Inside a 32 A mains plug, one part has to keep three pins from moving or turning and take 200 N of pull on the cord, so that none reaches the cores. From the foot of the plug's shroud, z forward and y up, the pins' 12.5 mm collars end at z −10; behind them 12.5 mm studs with radial flats 8.5 mm apart run to z −29.5, on a 25 mm circle at 90°, 210° and 330°, and a boss at the centre of z −10 takes a 2.9 mm screw. The 13.5 mm cord lies on the axis, its sheath ending at z −63, and a saddle with two 2.9 mm screws 25 mm apart presses it to 12.2 mm at z −70, from below; the cover leaves a radius of 24 mm at the pins and 19 mm at the saddle, and 20,000 plugs are made a year.

Holding the pins and holding the cord are both jobs for something rigid behind the contacts, so I join them in one moulding of flame-retardant, glass-filled nylon.

A disc 42 mm across and 2.5 mm thick lies against the collars. Its three holes have flats 8.8 mm apart: the studs pass, the round collars don't, and the pins can't turn when their terminal screws are tightened.

Two legs lead back to a cradle for the cord, with bosses for the saddle's screws and two ribs above the sheath. Each leg is about 2.6 × 8.6 mm. The 200 N pull loads the disc most, because one central screw holds it: up to 100 × 12.5/25 = 50 MPa of bending beside the screw, about half of what the damp material bears.

Thin walls between the legs and below the axis separate the three terminals. The legs are drafted both ways from their middle, where the mould parts.

The model, in build123d:

```python
"""Plug retainer."""

from math import cos, radians, sin, tan
from build123d import *

DRAFT = 1
GRIP_D = 12.2
BITE_PITCH = 3.2
PILOT_D = 2.3
CLEAR_D = 3.4
BOSS_D = 6
SADDLE_W = 9
SADDLE_SCREWS, RIBS = [(-12.5, 0), (12.5, 0)], [(0, -BITE_PITCH), (0, BITE_PITCH)]
RETAINER_T = 2.5
PIN_CIRCLE = 25
POLES = {"PE": 90, "L": 210, "N": 330}
PLUG_PINS = {net: (PIN_CIRCLE / 2 * cos(radians(a)), PIN_CIRCLE / 2 * sin(radians(a))) for net, a in POLES.items()}
CARRIER_Z = -10
STUD_Z = -29.5
STUD_D = 12.5
STUD_FLATS = 8.5
ANCHOR_Z, YOKE_Y, YOKE_BACK, YOKE_GAP, BARRIER_Y = -70, 4.5, 10.2, 7, -4  # the cord anchorage
ANCHOR = Pos(0, 0, ANCHOR_Z) * Rot(90, 0, 0)
RETAINER_BACK = [Pos(0, YOKE_Y, CARRIER_Z - RETAINER_T) * Rot(0.6 * s, 0, 0) for s in (-1, 1)]  # drafted like the yoke
BASE = (Align.CENTER, Align.CENTER, Align.MIN)
CUT = Mode.SUBTRACT
CENTRE = [(0, 0)]


def rounds(places, d, z0, z1, taper=0, mode=Mode.ADD, frame=Pos()):
    """Posts or holes, d across at z0, that narrow toward z1."""
    length = abs(z1 - z0)
    with Locations([frame * Pos(x, y, z0) * Rot(180 * (z1 < z0), 0, 0) for x, y in places]):
        if taper:
            Cone(d / 2, d / 2 - length * tan(radians(taper)), length, align=BASE, mode=mode)
        else:
            Cylinder(d / 2, length, align=BASE, mode=mode)


def pilots(places, z0, z1, d=PILOT_D, frame=Pos()):
    """Holes for tapping screws."""
    rounds(places, d + 0.1, z0, z1, 0.6, CUT, frame)


def pads(places, w, h, z0, z1, taper=0, mode=Mode.ADD):
    """The same, rectangular."""
    with BuildSketch([Plane((x, y, z0), x_dir=(1, 0, 0), z_dir=(0, 0, z1 - z0)) for x, y in places]) as plan:
        Rectangle(w, h)
    for face in plan.sketch.faces():
        extrude(face, abs(z1 - z0), taper=taper, mode=mode)


def plug_yoke():
    """Two legs from the retainer to a cradle for the cable, with barriers between the terminals; drafted both ways from YOKE_Y."""
    reach, high, span = CARRIER_Z - ANCHOR_Z - 2, CARRIER_Z - STUD_Z, SADDLE_SCREWS[1][0]
    with BuildPart() as part:
        for side, end in ((1, 0), (-1, -YOKE_BACK)):
            rounds(SADDLE_SCREWS, BOSS_D + 0.2, -YOKE_Y, end, 0.6)
            pads(RIBS, 2 * span, 1.9, -YOKE_Y, end, 0.6)
            pads([(x, (reach - BITE_PITCH) / 2) for x, _ in SADDLE_SCREWS], 2.6, reach + BITE_PITCH + 2.4, -YOKE_Y, end - 0.8 * side, 0.6)
            pads([(s * (span + YOKE_GAP / 2) / 2, reach - high / 2) for s in (-1, 1)], span - YOKE_GAP / 2, high, -YOKE_Y, 0.9 * side - YOKE_Y)
        pads([(0, reach - high / 2)], 2, high, -BARRIER_Y, 19, 0.6)
        Cylinder(GRIP_D / 2, SADDLE_W + 2, rotation=(90, 0, 0), mode=CUT)
        pilots(SADDLE_SCREWS, 0, -YOKE_BACK)
    return part.part


with BuildPart() as part:
    rounds(CENTRE, 42, CARRIER_Z - RETAINER_T - 0.5, CARRIER_Z, DRAFT)
    for back in RETAINER_BACK:
        split(bisect_by=Plane(back))
    add(plug_yoke().moved(ANCHOR))
    with BuildSketch() as keyway:
        Circle(STUD_D / 2 + 0.2)
        Rectangle(2 * STUD_D, STUD_FLATS + 0.3, mode=Mode.INTERSECT)
    for net, angle in POLES.items():
        extrude(keyway.sketch.moved(Pos(*PLUG_PINS[net], CARRIER_Z) * Rot(0, 0, angle)), -RETAINER_T, mode=CUT)
    rounds(CENTRE, CLEAR_D, CARRIER_Z, CARRIER_Z - RETAINER_T, mode=CUT)

result = part.part
```
